- The flexible gear of a 50:1 strain wave reducer; it carries torque from its teeth to the moving link.
- Datum: the link's face, z = 0. Link: pilot 40 h7, a 30.6 mm spigot entering 0.8 mm, M2 screws at sixteen places on a 36 mm circle.
- Ring above, at z = 1.5: a 32.6 mm seat 1.0 mm deep, eight M1.6 threads on a 35.6 mm circle midway between M2 places.
- Rigid gear: 102 teeth from z = 7.2 to 11.05, tips 20.58 mm, roots 21.1 mm, gaps 0.231 mm at 20.72 mm with 22° flanks.
- Oval bearing inside: 19.595 mm mean, z = 7.8 to 10.8, moving the wall 0.17 mm out and in, twice a turn, at up to 8,500 rpm.
- A fixed race (bore 21.4 mm, lower face z = 2.6) surrounds it; it enters from below.
- Torque: 3.1 N m repeated, 6.1 N m for a moment.
- 5,000 yearly.

The ratio against 102 teeth needs 100. The wall reverses about a million times an hour, so fatigue sets the shape. The part is 42CrMo4 tempered to 36 to 38 HRC, turned, hobbed and tumbled bright.

The wall is 0.2 mm under the teeth, where plain bending is 3 × 0.17 × 210,000 × 0.1 / 9.9² = 109 MPa, and 0.13 mm in the barrel. The tooth band is 2.8 mm long, with flanks crowned by 0.009 mm, because the flaring barrel tilts them.

A diaphragm runs out to the 1.5 mm rim. It thins to 0.08 mm as a hinge, with 84 MPa of shear at 6.1 N m, and an undercut of 31.6 mm widens it. Its top at z = 2.3 leaves 0.3 mm under the race.

A 32.595 mm spigot centres the rim. Eight flat counterbores sink the rim screws: 8 × 500 N × 0.15 × 17.8 mm = 10.7 N m of grip.

The model, in CadQuery:

```python
"""Flexspline. The hat. It is drawn round, as it is machined, so that the oval bearing would reach 0.17 mm into its wall:
fitted, its open end springs out that far on the long axis, into mesh, and in on the short one"""

import math
import cadquery as cq

UNIT_D = 40.0  # pilot 40 h7 of the outer ring and the rim
EDGE = 0.25  # chamfer on outside edges
LEAD = 0.3  # lead-in of bores and seats
BREAK = 0.15  # chamfer on hole mouths and small edges
NICK = 0.1  # chamfer on thin edges
PILOT_PLAY = 0.005  # on the diameter of a spigot, which is turned to gauge in one chucking with its gear's bore
M1_6_CLEAR = 1.8
M2_CLEAR = 2.2
MODULE = 0.2
FLEX_TEETH = 100
HOB_PASSES = 2  # involute flanks, cut by a hob of twice the pitch that takes every second gap in each pass
HOB_MODULE, HOB_TEETH = MODULE * HOB_PASSES, FLEX_TEETH // HOB_PASSES
PRESSURE_ANGLE, SHIFT = 20, 1.25  # over the balls these flanks slide flat on the circular spline's, from 8 to 30 degrees off the long axis
FLEX_ROOT_D = HOB_MODULE * (HOB_TEETH + 2 * SHIFT - 2.5)
ROOT_FILLET = 0.08  # on a wall of 0.2 the wave reverses 270 MPa here at the open end
CROWN_ANGLE = 0.35  # each flank falls away from the plane of the balls, 0.009 at the ends, so that the flared teeth bear along their length
FLEX_TIP_D = 20.6  # bent, the teeth engage 0.18 deep on the long axis and clear by 0.16 on the short one
GEAR_TOP = 10.8  # open end of the flexspline, wave bearing and cam
RIM_H = 1.5
RECESS_D, RECESS_LAND = 30.6, 0.9  # rear pilot 30.6 +0.02/0, for a spigot 0.8 long
UNDERCUT_D, UNDERCUT_Z, UNDERCUT_FILLET = 31.6, 1.6, 0.3  # behind that pilot, to widen the diaphragm
RIM_SPIGOT_D, RIM_SPIGOT_H, SPIGOT_FILLET = 32.6, 0.8, 0.2
BARREL_WALL = 0.13  # 0.65 % of the pitch diameter; the knee and both ends of the diaphragm keep this wall
DIAPHRAGM_WALL = 0.08  # +-0.005 at its waist, the hinge that lets the barrel flare
WAIST_FROM_D, WAIST_TO_D, WAIST_TAPER = 24.0, 28.0, 1.4  # the diaphragm thickens toward knee and rim, where the wave generator's thrust bends it most
KNEE_R = 0.5  # between barrel and diaphragm: the wave reverses 250 MPa (von Mises) here; the polished steel endures about 460
FLEX_BORE = 19.6
BAND_W, BAND_TAPER = 2.8, 0.5  # tooth band and its run-in; the barrel lies under the roots, so a hob of up to 10 mm across runs out freely, above diaphragm and rim
DIAPHRAGM_TOP = RIM_H + RIM_SPIGOT_H
DIAPHRAGM_UNDER = DIAPHRAGM_TOP - BARREL_WALL
RIM_SCREWS, RIM_SCREW_PCD = 8, 35.6
RING_PCD, RING_HOLES = 36.0, 8  # the ring above has eight M2 threads, and eight 2.2 holes between them; this part has a 2.2 hole under each
POCKET_ANGLE = 180 / RING_HOLES
RIM_SCREW_ANGLE = POCKET_ANGLE / 2
BEARING_W = 3.0
BEARING_Z = GEAR_TOP - BEARING_W / 2
LOW_SEAT_D, LOW_SEAT_H = 3.1, 0.6  # flat counterbores, so that the spigots alone do the centring


def polar(radius, angle):
    return radius * math.cos(math.radians(angle)), radius * math.sin(math.radians(angle))


def flex_gap_angle(radius):
    """Half the angle of a flexspline tooth gap at this radius."""
    pressure = math.radians(PRESSURE_ANGLE)
    here = math.acos(HOB_MODULE * HOB_TEETH / 2 * math.cos(pressure) / radius)
    tooth = (math.pi / 2 + 2 * SHIFT * math.tan(pressure)) / HOB_TEETH + math.tan(pressure) - pressure - math.tan(here) + here
    return 180 / HOB_TEETH - math.degrees(tooth)


def flex_gap(z):
    """A tooth gap's section at this height, on the x axis: narrowest over the balls."""
    root, crown = FLEX_ROOT_D / 2, abs(z - BEARING_Z) * math.tan(math.radians(CROWN_ANGLE))
    radii = (root, (root + FLEX_TIP_D / 2) / 2, FLEX_TIP_D / 2 + NICK / 2)
    left, right = ([polar(q, side * (flex_gap_angle(q) + math.degrees(crown / root))) for q in radii] for side in (1, -1))
    outline = (
        cq.Workplane("XY", origin=(0, 0, z))
        .moveTo(*right[0])
        .threePointArc(right[1], right[2])
        .lineTo(*left[2])
        .threePointArc(left[1], left[0])
        .threePointArc((root, 0), right[0])
        .close()
    )
    gap = cq.Face.makeFromWires(outline.val())
    corners = cq.Workplane(obj=gap).vertices("<X").vals()
    return gap.fillet2D(ROOT_FILLET, corners).outerWire()


def diaphragm_waist():
    """The diaphragm's underside where it thins, going outward."""
    inner, outer, thin = WAIST_FROM_D / 2, WAIST_TO_D / 2, DIAPHRAGM_TOP - DIAPHRAGM_WALL
    return [(inner - WAIST_TAPER, DIAPHRAGM_UNDER), (inner, thin), (outer, thin), (outer + WAIST_TAPER, DIAPHRAGM_UNDER)]


r, recess, undercut, spigot = UNIT_D / 2, RECESS_D / 2, UNDERCUT_D / 2, (RIM_SPIGOT_D - PILOT_PLAY) / 2
bore, barrel, tip = FLEX_BORE / 2, FLEX_BORE / 2 + BARREL_WALL, FLEX_TIP_D / 2
under, band = DIAPHRAGM_UNDER, GEAR_TOP - BAND_W
sections = [flex_gap(z) for z in (band - BAND_TAPER, BEARING_Z, GEAR_TOP + NICK)]
gap = cq.Solid.makeLoft(sections, True)

section = cq.Sketch().polygon([
    (recess + LEAD, 0), (r - EDGE, 0), (r, EDGE), (r, RIM_H - EDGE), (r - EDGE, RIM_H),
    (spigot, RIM_H), (spigot, DIAPHRAGM_TOP - NICK), (spigot - NICK, DIAPHRAGM_TOP),
    (barrel, DIAPHRAGM_TOP), (barrel, band - BAND_TAPER), (tip, band), (tip, GEAR_TOP - NICK), (tip - NICK, GEAR_TOP),
    (bore + NICK, GEAR_TOP), (bore, GEAR_TOP - LEAD), (bore, under), *diaphragm_waist(),
    (undercut, under), (undercut, UNDERCUT_Z), (recess, RECESS_LAND), (recess, LEAD), (recess + LEAD, 0),
])
for x, z, radius in ((barrel, DIAPHRAGM_TOP, KNEE_R), (bore, under, KNEE_R + BARREL_WALL),
                     (undercut, under, UNDERCUT_FILLET), (spigot, RIM_H, SPIGOT_FILLET)):
    section = section.vertices(cq.selectors.NearestToPointSelector((x, z, 0))).fillet(radius).reset()
hat = cq.Workplane("XZ").placeSketch(section).revolve(360, (0, 0, 0), (0, 1, 0))

# Tooth gaps; a tooth stands on the x axis
hat = hat.cut(cq.Workplane("XY").polarArray(0, 180 / FLEX_TEETH, 360, FLEX_TEETH).eachpoint(gap))

# A hole under each hole and thread of the outer ring, and seats for the rim screws
hat = (
    hat.faces("<Z").workplane(origin=(0, 0, 0))
    .polarArray(RING_PCD / 2, 0, 360, 2 * RING_HOLES)
    .cskHole(M2_CLEAR, M2_CLEAR + 2 * BREAK, 90)
)
hat = (
    hat.faces("<Z").workplane(origin=(0, 0, 0))
    .polarArray(RIM_SCREW_PCD / 2, -RIM_SCREW_ANGLE, 360, RIM_SCREWS)  # seen from below
    .cboreHole(M1_6_CLEAR, LOW_SEAT_D, LOW_SEAT_H)
)

result = hat
```
